Cables come up through the disc of a robot's column, behind its turret, and need a guard against spatter, dropped tools and people leaning on it: say 100 N on any edge.

Measure from the turning axis, x to the rear, heights from the disc's top. The cable slot lies at 177 to 225 mm radius, from -19° to +37°, and the cables come up through it at about y 30. The cables leave sideways, toward -y, in a conduit that reaches up to 60 mm high. The turret's wall is at 177 mm radius. The disc's rear edge is at x 262 and its sides at y ±118, and its rear corners are rounded to 18 mm radius; don't overhang them. It is 18 mm thick, with two M8 threads right through at x 240, y ±102.

Some customers add a second cable set above. Its clamp needs M6 threads at x 205, y -46 and +10. We need 1,000 a year.

The cables leave sideways, so the guard needs only a rear wall and a roof, with its sides open. It is one sheet with a 170 mm wide roof and, on either side of it, a foot turned inward.

The roof's underside is 82 mm up, 22 mm above the conduit. It ends at x 181, 4 mm short of the turret. The wall widens toward the disc to reach the feet. It and its lower bends end at y ±100, where the disc's corners begin to round; at y ±115 the wall would overhang them by 5 mm. The feet reach from y ±74 to ±115, past the M8 threads. Their outer parts start 4 mm clear of the bends, which therefore need no relief cuts.

I take 4 mm sheet. It holds four turns of M6, so the extra clamp needs no nuts. The feet's bends, each 26 mm wide, are the weakest section, with 139 mm³ for the two. With 100 N on the roof's front edge, the moment where they meet the wall is 100 × 79 = 7,900 N mm, which gives 57 MPa, or about 113 MPa if the load comes at a corner.

A level push from behind, at the roof's height, is a little worse. It acts 82 mm above the middle of the feet's sheet: 100 × 82 = 8,200 N mm, which gives 59 MPa, or about 117 MPa at a corner. DX51D has no guaranteed yield strength and I count on 140 MPa, so the bends are strong enough.

At the bolts the feet are 41 mm wide. Less their 9 mm holes, the two have 171 mm³, and the same push gives 48 MPa. Feet only 26 mm wide, centred on the threads, would have 91 mm³ there: 90 MPa, or about 165 MPa at a corner, which is 25 MPa too much.

Galvanised DX51D, laser-cut and bent, needs no painting.

The model, in build123d:

```python
"""Cable hood."""

import math
from collections import namedtuple
from build123d import *

A2_X, A2_Z = -260, 675
A2_RANGE = (-155, 35)
LEAD_IN = 0.5
SPOT = 2
PITCH = {3: 0.5, 4: 0.7, 5: 0.8, 6: 1, 8: 1.25, 10: 1.5, 12: 1.75, 20: 2.5}
CLEAR = {3: 3.4, 4: 4.5, 5: 5.5, 6: 6.6, 8: 9, 10: 11, 12: 13.5, 20: 22}
CLINCH = {4: (5.4, 7.9, 2), 5: (6.4, 8.7, 2), 6: (8.7, 11, 4)}  # self-clinching nuts: hole, body, height
OIL_THREAD, OIL_FACE, OIL_WAY = 10, 22, 8
Buffer = namedtuple("Buffer", "d high stud length")
MAIN_BUFFER = Buffer(50, 55, 10, 12)
OVERRUN = 2
GAUGE_REACH = 16
NOTCH_HEAD = (9, 3)
NOTCH_SHANK = (6, 5)
NOTCH_FACE = 12
HOLDER = (52, 25, 12)
HOLDER_REACH = 35
HOLDER_SCREWS = ((0, -6), (0, 6))
HOLDER_FACE = 36
HOLDER_GAP = GAUGE_REACH - HOLDER[2]
Motor = namedtuple("Motor", "square corners length flange spigot circle screw shaft stub cap cap_length seal", defaults=[None])  # seal: the bore for a shaft seal, where the flange closes an oil room
MAIN_MOTOR = Motor(155, 192, 242, 14, 130, 165, 10, 22, 50, 132, 46, 35)
Cycloid = namedtuple("Cycloid", "flange pilot circle screw back thick out carrier out_circle out_screw")
MAIN_GEAR = Cycloid(221, 186, 204, 10, 22, 24, 58, 160, 112, 12)
CASE_SCREWS = 12
MOTOR_TO_GEAR, SHOULDER_TO_GEAR = 100, 86
MOTOR_SEAL, SEAL_GROOVE = (136, 3.5), (5, 2.8)  # O-ring under a main motor: bore, cord; wide, deep
A1_GAUGE = (252, -84)
A1_MOTOR_Z, A2_MOTOR_Y = 450, -56
A1_SEAT, A2_SEAT = A1_MOTOR_Z - MOTOR_TO_GEAR, A2_MOTOR_Y + SHOULDER_TO_GEAR
DISC_Z = 386
DISC_TOP = 404
APRON_X = 262
APRON_W = 236
BARREL_R = 134
LUG_X = -5
LUG_BOLTS = ((196, 482), (196, 521))
HOOD_W, HOOD_H, HOOD_DEEP, HOOD_T, HOOD_BOLT, HOOD_SCREWS = 170, 86, 73, 4, (240, 102), ((205, -46), (205, 10))
CONDUIT_R, CONDUIT_ANGLES, LOOP_R, LOOP_ANGLE = 217, (-33, -122, 152), 182, 62
TURRET_BOSS = (179, -20, 495)  # radius, angle, height
RISER_AT = (201, 560)
REAR_STOP = (150, 172, 112)
A1_PORT_R, A2_PORT_Y, A2_PORTS, A2_GAUGE = 89, -21, {"A2 filler": 170, "A2 drain": 236}, (130.5, 42)  # A2_GAUGE: the notch's radius and y
STOP_R = 162
A2_LUG = (76, 92)
A2_STOP_Y = 76
WAYS = {"+X": (1, 0, 0), "-X": (-1, 0, 0), "+Y": (0, 1, 0), "-Y": (0, -1, 0), "+Z": (0, 0, 1), "-Z": (0, 0, -1)}
Cut = namedtuple("Cut", "kind plane d depth points", defaults=[((0, 0),)])


def facing(way, x=0, y=0, z=0):
    return Plane((x, y, z), x_dir=(0, 1, 0) if "X" in way else (1, 0, 0), z_dir=WAYS[way])


def polar(r, angle):
    return r * math.cos(math.radians(angle)), r * math.sin(math.radians(angle))


def radial(r, angle, z):
    """The plane that touches an upright cylinder."""
    return Plane((*polar(r, angle), z), x_dir=(0, 0, 1), z_dir=(*polar(1, angle), 0))


def round_y(r, angle, y, centre=(0, 0)):
    """The plane that touches a cylinder lying along y."""
    ux, uz = polar(1, angle)
    return Plane((centre[0] + r * ux, y, centre[1] + r * uz), x_dir=(0, 1, 0), z_dir=(ux, 0, uz))


def circle_of(d, count, start=0):
    return [polar(d / 2, start + 360 * k / count) for k in range(count)]


def motor_holes(motor, turn=0):
    return circle_of(motor.circle, 4, 45 + turn)


def outline(points, plane=Plane.XY):
    """A polygon; a third number rounds that corner."""
    with BuildSketch(plane) as sketch:
        with BuildLine():
            Polyline([p[:2] for p in points], close=True)
        make_face()
        for x, y, r in (p for p in points if len(p) == 3):
            fillet(sketch.vertices().sort_by_distance((x, y, 0))[0], r)
    return sketch.sketch


def turned(points, plane=Plane.XY, mode=Mode.ADD):
    """Revolves (radius, height) corners about the plane's normal."""
    section = Plane(plane.origin, x_dir=plane.x_dir, z_dir=-plane.y_dir)
    return revolve(outline(points, section), Axis(plane.origin, plane.z_dir), mode=mode)


def slab(points, plane, thick, mode=Mode.ADD):
    return extrude(outline(points, plane), thick, dir=plane.z_dir, mode=mode)


def machine(*cuts):
    """Takes machined features out of the piece. A tapped hole is drilled three pitches past its thread."""
    tools = []
    for kind, plane, d, depth, points in cuts:
        inside, r = 0, (CLINCH[d][0] if kind == "clinch" else d) / 2
        if kind == "groove":
            inside, r = r - SEAL_GROOVE[0] / 2, r + SEAL_GROOVE[0] / 2
        wall = [(r, 0), (r, -depth)]
        if kind == "tap":
            wall += [(r - PITCH[d] / 2, -depth), (r - PITCH[d] / 2, -depth - 3 * PITCH[d])]
        if kind == "seat":
            wall[:1] = [(r + LEAD_IN, 0), (r, -LEAD_IN)]
        with BuildPart() as tool:
            turned([(inside, 0), *wall, (inside, wall[-1][1])])
        tools += [plane.location * Pos(u, v) * tool.part for u, v in points]
    add(tools, mode=Mode.SUBTRACT)


def spot_face(seat, d, points=((0, 0),), kind="recess"):
    return Cut(kind, seat.offset(SPOT), d, SPOT, points)


def oil_port(name, seat, wall, sunk=SPOT):
    """A flat for the plug's seal, its thread, and the way on through the wall."""
    return {f"{name} face": Cut("recess", seat.offset(sunk), OIL_FACE, sunk), f"{name} way": Cut("drill", seat, OIL_WAY, wall), name: Cut("tap", seat, OIL_THREAD, 11)}


def notch_seat(axis, top):
    """For a notch pin whose top lies in that plane, its V along the plane's x."""
    return {f"{axis} notch face": Cut("spot", top, NOTCH_FACE, NOTCH_HEAD[1]), f"{axis} notch": Cut("ream", top.offset(-NOTCH_HEAD[1]), NOTCH_SHANK[0], NOTCH_SHANK[1] + 0.5)}


def holder_seat(pad):
    return {"holder face": spot_face(pad, HOLDER_FACE), "holder screws": Cut("tap", pad, 5, 9.5, HOLDER_SCREWS)}


def buffer_seat(plane, buffer):
    return Cut("tap", plane, buffer.stud, buffer.length + 2)


def fold(plane, a, b, t, way=1):
    """Adds a right-angle bend of inside radius t at the sheet's edge a-b (metal on its left), up or down, and gives the flange's plane: x along the edge from b, y away from the bend."""
    a, b = plane.from_local_coords(a), plane.from_local_coords(b)
    along = (a - b).normalized()
    axis = Axis(b + plane.z_dir * (2 * t if way > 0 else -t), along * way)
    revolve(Face(Wire.make_polygon([a, b, b + plane.z_dir * t, a + plane.z_dir * t])), axis, 90)
    out = plane.z_dir.cross(along)
    return Plane(axis.position + out * (2 * t if way > 0 else t), x_dir=along, z_dir=out * -way)


def pierce(plane, d, points, reach=12):
    """Holes through the sheet that lies in the plane."""
    with Locations(plane), Locations(*points):
        Cylinder(d / 2, reach, mode=Mode.SUBTRACT)


A1_NOTCH = Plane((*A1_GAUGE, DISC_Z - 2), x_dir=(*A1_GAUGE, 0), z_dir=(0, 0, -1))
SHOULDER = facing("+Y", A2_X, 0, A2_Z)


def stop_plane(angle, r, y, back, centre=(0, 0)):
    """A buffer's seat: it faces the ray at that angle of the x-z plane, r along it and back behind it."""
    (ux, uz), way = polar(1, angle), math.copysign(1, back)
    return Plane((centre[0] + r * ux - back * uz, y, centre[1] + r * uz + back * ux), x_dir=(0, 1, 0), z_dir=(way * uz, 0, -way * ux))


A2_STOPS = [stop_plane(180 + A2_RANGE[0] - OVERRUN, *REAR_STOP[:2], -REAR_STOP[2] - MAIN_BUFFER.high, (A2_X, A2_Z)),
            stop_plane(180 + A2_RANGE[1] + OVERRUN, STOP_R, A2_STOP_Y, A2_LUG[1] / 2 + MAIN_BUFFER.high, (A2_X, A2_Z))]
COLUMN_CUTS = {
    "A1 case seat": Cut("seat", facing("-Z", z=A1_SEAT), MAIN_GEAR.pilot, 38),
    "A1 case screws": Cut("tap", facing("-Z", z=A1_SEAT), 10, 24, circle_of(MAIN_GEAR.circle, CASE_SCREWS, 15)),
    "A1 motor seat": Cut("seat", facing("+Z", z=A1_MOTOR_Z), MAIN_MOTOR.spigot, 30),
    "A1 motor seal": Cut("groove", facing("+Z", z=A1_MOTOR_Z), MOTOR_SEAL[0] + SEAL_GROOVE[0], SEAL_GROOVE[1]),
    "A1 motor screws": Cut("tap", facing("+Z", z=A1_MOTOR_Z), 10, 18, motor_holes(MAIN_MOTOR)),
    "A2 case seat": Cut("seat", SHOULDER.offset(A2_SEAT), MAIN_GEAR.pilot, 38),
    "A2 case screws": Cut("tap", SHOULDER.offset(A2_SEAT), 10, 24, circle_of(MAIN_GEAR.circle, CASE_SCREWS, 15)),
    "A2 motor seat": Cut("seat", facing("-Y", A2_X, A2_MOTOR_Y, A2_Z), MAIN_MOTOR.spigot, 30),
    "A2 motor seal": Cut("groove", facing("-Y", A2_X, A2_MOTOR_Y, A2_Z), MOTOR_SEAL[0] + SEAL_GROOVE[0], SEAL_GROOVE[1]),
    "A2 motor screws": Cut("tap", facing("-Y", A2_X, A2_MOTOR_Y, A2_Z), 10, 18, motor_holes(MAIN_MOTOR)),
    "pocket bolts": Cut("tap", facing("+X", LUG_X), 12, 22, [(side * y, z) for side in (-1, 1) for y, z in LUG_BOLTS]),
    "hood bolts": Cut("tap", facing("+Z", z=DISC_TOP), 8, 21, [(HOOD_BOLT[0], side * HOOD_BOLT[1]) for side in (-1, 1)]),
    "conduit clamps": Cut("tap", facing("+Z", z=DISC_TOP), 6, 21, [polar(CONDUIT_R, a) for a in CONDUIT_ANGLES]),
    "loop clamp": Cut("tap", facing("-Z", z=DISC_Z), 6, 12, [polar(LOOP_R, -LOOP_ANGLE)]),
    **notch_seat("A1", A1_NOTCH),
    # Filler and vent of A1 lie in the motor's machined seat, above the oil, which covers the input gears.
    "A1 oil ways": Cut("drill", facing("+Z", z=A1_MOTOR_Z), OIL_WAY, 34, circle_of(2 * A1_PORT_R, 2, 90)),
    "A1 oil plugs": Cut("tap", facing("+Z", z=A1_MOTOR_Z), OIL_THREAD, 11, circle_of(2 * A1_PORT_R, 2, 90)),
    **{title: cut for name, angle in A2_PORTS.items() for title, cut in oil_port(name, round_y(BARREL_R - SPOT, angle, A2_PORT_Y, (A2_X, A2_Z)), 18).items()},
    **holder_seat(round_y(A2_GAUGE[0] + HOLDER_GAP, 180, A2_GAUGE[1] - HOLDER_REACH, (A2_X, A2_Z))),
    "riser clamp": Cut("tap", facing("+Y", A2_STOPS[0].origin.X, *RISER_AT), 6, 12),
    "spare thread": Cut("tap", radial(*TURRET_BOSS), 6, 10),
    "rear buffer": buffer_seat(A2_STOPS[0], MAIN_BUFFER),
    "front buffer": buffer_seat(A2_STOPS[1], MAIN_BUFFER),
}
HOOD_TAPS = Cut("tap", facing("+Z", z=HOOD_H), 6, HOOD_T, HOOD_SCREWS)  # for a second dress pack's clamp

t, x, y, ear = HOOD_T, HOOD_W / 2, HOOD_H - 2 * HOOD_T, APRON_W / 2 - 3
bend = APRON_W / 2 - 18  # where the disc's corners begin to round: the wall and its lower bends end here
inner, heel = bend - 26, APRON_X - 2 * t
wall = facing("-X", APRON_X)
with BuildPart() as hood:
    slab([(-bend, -2 * t), (-bend, -22), (-x, -36), (-x, -y), (x, -y), (x, -36), (bend, -22), (bend, -2 * t)], wall, t)
    slab([(0, 0), (HOOD_W, 0), (HOOD_W, HOOD_DEEP, 8), (0, HOOD_DEEP, 8)], fold(wall, (-x, -y), (x, -y), t), t)
    # each foot is wider than its bend, and its outer part starts clear of it
    foot = [(heel, inner), (heel, bend), (heel - t, bend), (heel - t, ear, 6), (heel - 28, ear, 6), (heel - 28, inner, 6)]
    for a, b, side in ((bend, inner, 1), (-inner, -bend, -1)):
        fold(wall, (a, -2 * t), (b, -2 * t), t)
        slab([(u, side * v, *r) for u, v, *r in foot], Plane.XY, t)
    pierce(Plane.XY, CLEAR[8], COLUMN_CUTS["hood bolts"].points)
    machine(HOOD_TAPS)

result = hood.part
```
